Sixty of these housings a year hold the bevel gears under a helicopter's rotor masts, in oil. Measured from where the upright mast axis crosses the level shaft axis, a mast tower with a 178 mm spigot sits on top at z 50, held by six M6 screws on a 192 mm circle. A pinion cartridge with a 64 mm pilot enters from the side; its flange seats 110 mm out, with four M6 screws on a 79 mm circle. The mast's lower bearing, 52 mm across and 15 wide, has its underside at z −53 and must be free to float endways. The 170 mm crown gear goes in from above, and its teeth push with about 2.9 kN. An M8 speed pickup, 14 mm long, must read the gear's rim at z 27 from about 1 mm away. An oil sight glass (M16), a drain (M12) and a breather (M8) are also needed.

For 60 a year I machine the case from 6061-T6 billet, which saves a casting pattern and the risk of porous, leaking walls. The bore and the lower bearing's seat are turned, and the outside is then milled.

The 178 mm bore takes the tower's spigot and lets the gear in with 4 mm all round. The wall is 4 mm and the floor 6 mm. Only the top 18 mm widen to a 206 mm rim, which gives the tower's screws metal on both sides. A rectangular boss runs out to the cartridge's seat.

The lower bearing's seat is 52.02 mm, a loose fit, and 0.2 mm deeper than the bearing, so the bearing can float.

All four fittings share one flat pad 100 mm from the mast axis. The 14 mm pickup sits 10 mm to one side of the pad's middle, where the gear's 85 mm radius reaches only 84.4 mm toward the pad. Seated on the pad itself, it would stand 1.6 mm off the gear and miss the 1 mm asked for, so its spot face is sunk 0.6 mm into the pad, to 99.4 mm from the mast axis. That leaves 1 mm at the pickup's middle, and its edge still clears the gear by 0.6 mm. The drain's hole ends 1 mm above the floor, so nearly all the oil runs out.

The part in OpenSCAD (millimetres):

```openscad
// Gear case.

$fn = 96;
FINE = 360;  // facets of the large diameters
eps = 0.01;

CASE_D = 186;
CASE_BORE = 178;
CASE_RIM = 206;
CASE_TOP = 50;
CASE_FLOOR = -38;
CASE_BOTTOM = -58;
CASE_FACE = 110;
CASE_PAD = 100;
TOWER_BOLTS = [for (k = [0:5]) 96 * [cos(30 + 60 * k), sin(30 + 60 * k)]];
CARTRIDGE_BOLTS = [for (k = [0:3]) 39.5 * [cos(45 + 90 * k), sin(45 + 90 * k)]];
SIGHT_D = 16;
DRAIN_D = 12;
PAD_HALF = 32;
// on the case's pad: x, z, thread
DRAIN_PLUG = [-14, -31, DRAIN_D];
SIGHT_GLASS = [13, -16, SIGHT_D];
BREATHER = [10, 23, 8];
SPEED_PICKUP = [-10, 27, 8];
FITTINGS = [DRAIN_PLUG, SIGHT_GLASS, BREATHER, SPEED_PICKUP];
// the pickup looks at the heels of the crown's teeth from 1 mm away; its spot face is sunk into the pad and runs into the rim
PICKUP_SPOT = 20;
PICKUP_SEAT = 99.4;
LOW_BEARING_Z = -53;
CARTRIDGE_SEAT = 64;
CASE_BOSS = 64;
CASE_UNDER = CASE_FLOOR - 6;
CASE_RIM_T = 18;
LOOSE_6205 = 52.02;
LOW_FLOAT = 0.2;  // the mast's lower bearing floats in its seat
FACE_HALF = 42;
CORNER_R = 11;

// Rounds the inner corners of an outline.
module filleted(r) {
    offset(r = -r) offset(delta = r) children();
}

module cartridge_block() {
    translate([0, -FACE_HALF]) square([CASE_FACE, 2 * FACE_HALF]);
}

module wall() {
    filleted(CORNER_R) {
        circle(d = CASE_D, $fn = FINE);
        cartridge_block();
        intersection() {
            translate([-PAD_HALF, -CASE_PAD]) square([2 * PAD_HALF, CASE_PAD]);
            circle(d = CASE_RIM, $fn = FINE);
        }
    }
}

module rim() {
    filleted(CORNER_R) {
        circle(d = CASE_RIM, $fn = FINE);
        cartridge_block();
    }
}

module boss() {
    rotate_extrude($fn = FINE)
        polygon([
            [0, CASE_BOTTOM],
            [CASE_BOSS / 2 - 0.5, CASE_BOTTOM],
            [CASE_BOSS / 2, CASE_BOTTOM + 0.5],
            [CASE_BOSS / 2, CASE_UNDER + 1],
            [0, CASE_UNDER + 1]
        ]);
}

// The gear chamber, with the seat of the lower bearing in its floor.
module bore() {
    rotate_extrude($fn = FINE)
        polygon([
            [0, LOW_BEARING_Z - 1.5],
            [22, LOW_BEARING_Z - 1.5],
            [22, LOW_BEARING_Z - LOW_FLOAT],
            [LOOSE_6205 / 2, LOW_BEARING_Z - LOW_FLOAT],
            [LOOSE_6205 / 2, CASE_FLOOR - 0.6],
            [LOOSE_6205 / 2 + 0.6, CASE_FLOOR],
            [CASE_BORE / 2, CASE_FLOOR],
            [CASE_BORE / 2, CASE_TOP - 0.8],
            [CASE_BORE / 2 + 0.8 + eps, CASE_TOP + eps],
            [0, CASE_TOP + eps]
        ]);
}

// A hole down from the origin.
module drill(d, depth) {
    translate([0, 0, -depth]) cylinder(d = d, h = depth + eps);
}

// Blind tapped hole: the thread, and the core hole below it.
module tap(d, depth, pitch) {
    drill(d, depth);
    drill(d - pitch, depth + 2 * pitch);
}

// Turn a hole to open in the aft (+x) or the left (-y) face.
module aft() {
    rotate([0, 90, 0]) children();
}

module left() {
    rotate([90, 0, 0]) children();
}

difference() {
    union() {
        translate([0, 0, CASE_UNDER])
            linear_extrude(CASE_TOP - CASE_UNDER) wall();
        translate([0, 0, CASE_TOP - CASE_RIM_T])
            linear_extrude(CASE_RIM_T) rim();
        boss();
    }
    bore();

    translate([CASE_FACE, 0, 0]) aft() drill(CARTRIDGE_SEAT, 30, $fn = FINE);
    for (p = TOWER_BOLTS)
        translate([p[0], p[1], CASE_TOP]) tap(6, 14, 1);
    for (p = CARTRIDGE_BOLTS)
        translate([CASE_FACE, p[0], p[1]]) aft() tap(6, 14, 1);
    for (f = FITTINGS)
        translate([f[0], -CASE_PAD, f[1]]) left() drill(f[2], 15);
    translate([SPEED_PICKUP[0], -CASE_RIM / 2, SPEED_PICKUP[1]])
        left() drill(PICKUP_SPOT, CASE_RIM / 2 - PICKUP_SEAT);
}
```
